A belt pulley's front bearing seal needs a fixed cover against road water, salt and grit. Take the front face of the bearing's inner ring as datum. The ring spans 17 to 24.4 mm in diameter and is the only part of the bearing that the cover may touch; the seal around it lies 0.3 mm deeper. A fixed 17 mm pin passes through, and its 19.5 mm head is closed down with its underside 2.3 mm ahead of the datum, so the cover has to pass that clamping force on to the inner ring. The pulley's hub turns round all this at up to 9,550 rpm. Its front face is 1.3 mm ahead of the datum, from 36 mm across outward, and its outer corner, at 45.8 mm, is rounded 2.6 mm. Stay at least 0.5 mm clear of the hub, and behind the pulley's front, 5 mm ahead of the datum. The yearly need is 50,000.

One piece of 1 mm DC01 sheet can both cover the seal and carry the clamp. A short neck, turned up round a 17.3 mm hole, stands 2.3 mm above the inner ring and takes the pin's head. The floor under it is flat only out to about 22 mm, so it bears on the inner ring alone; from there it lifts 0.7 mm and clears the seal by 0.5 mm.

A cone then climbs to a raised ring, 2.3 mm above the floor, which passes over the hub's front face. The edge turns back toward the hub's rounded corner and ends at 46 mm across. The narrowest gap is 0.8 mm, small enough to keep out coarse grit, and water has to turn a corner to get in. All walls outside the neck slope openly, so after the neck is formed and the blank cut, one press stroke makes the dish. Yellow passivated zinc protects it.

The model, in CadQuery:

```python
"""Dust shield. z = 0 is the front of the floor; its back, at z = 1, bears on the inner ring's face, the datum. -z points ahead."""

import math

import cadquery as cq

BEARING_BORE = 17
SHIELD_D, SHIELD_T, SHIELD_BEND = 46, 1, 1.5
SHIELD_FLOOR_D, SHIELD_RING_D = 28.5, (33, 41)
SHIELD_RISE, SHIELD_DROP = 2.3, 0.9
SHIELD_SEAT_D, SHIELD_LIFT = 22.5, 0.7  # the floor bears on the inner ring only, and lifts clear of the seal
NECK_H, NECK_BEND = 1.3, 1  # turned up round the pin
SHIELD_HOLE = BEARING_BORE + 0.3


def shield_section():
    """The sheet's section, run out past the rim: neck, floor, cone, raised ring, and an edge that turns back."""
    neck, floor, ring = (SHIELD_HOLE + SHIELD_T) / 2, SHIELD_T / 2, SHIELD_T / 2 - SHIELD_RISE
    ring_in, ring_out = (d / 2 for d in SHIELD_RING_D)
    run = SHIELD_D / 2 - ring_out
    path = [cq.Vector(x, z) for x, z in (
        (neck, -NECK_H), (neck, floor), (SHIELD_SEAT_D / 2, floor), (SHIELD_FLOOR_D / 2, floor - SHIELD_LIFT),
        (ring_in, ring), (ring_out, ring), (ring_out + 3 * run, ring + 3 * SHIELD_DROP))]
    bends = [NECK_BEND] + 4 * [SHIELD_BEND]
    half = SHIELD_T / 2

    section = cq.Workplane("XZ").moveTo(neck - half, -NECK_H)
    # out along one face of the sheet, and back along the other
    for points, radii in ((path, bends), (path[::-1], bends[::-1])):
        runs = [(b - a).normalized() for a, b in zip(points, points[1:])]
        lefts = [cq.Vector(-u.y, u.x) for u in runs]
        for i, radius in enumerate(radii):
            corner, u, v = points[i + 1], runs[i], runs[i + 1]
            turn = 1 if u.cross(v).z > 0 else -1
            setback = radius * math.tan(u.getAngle(v) / 2)
            centre = corner - u * setback + lefts[i] * (turn * radius)
            start = corner - u * setback + lefts[i] * half
            middle = centre + (corner - centre).normalized() * (radius - turn * half)
            end = corner + v * setback + lefts[i + 1] * half
            section = section.lineTo(start.x, start.y).threePointArc((middle.x, middle.y), (end.x, end.y))
        near, far = points[-1] + lefts[-1] * half, points[-1] - lefts[-1] * half
        section = section.lineTo(near.x, near.y)
        if points is path:
            section = section.lineTo(far.x, far.y)
    return section.close()


shield = shield_section().revolve(360, (0, 0), (0, 1))
# trim the edge to the rim
shield = shield.intersect(cq.Workplane("XY").circle(SHIELD_D / 2).extrude(SHIELD_D / 2, both=True))

result = shield
```
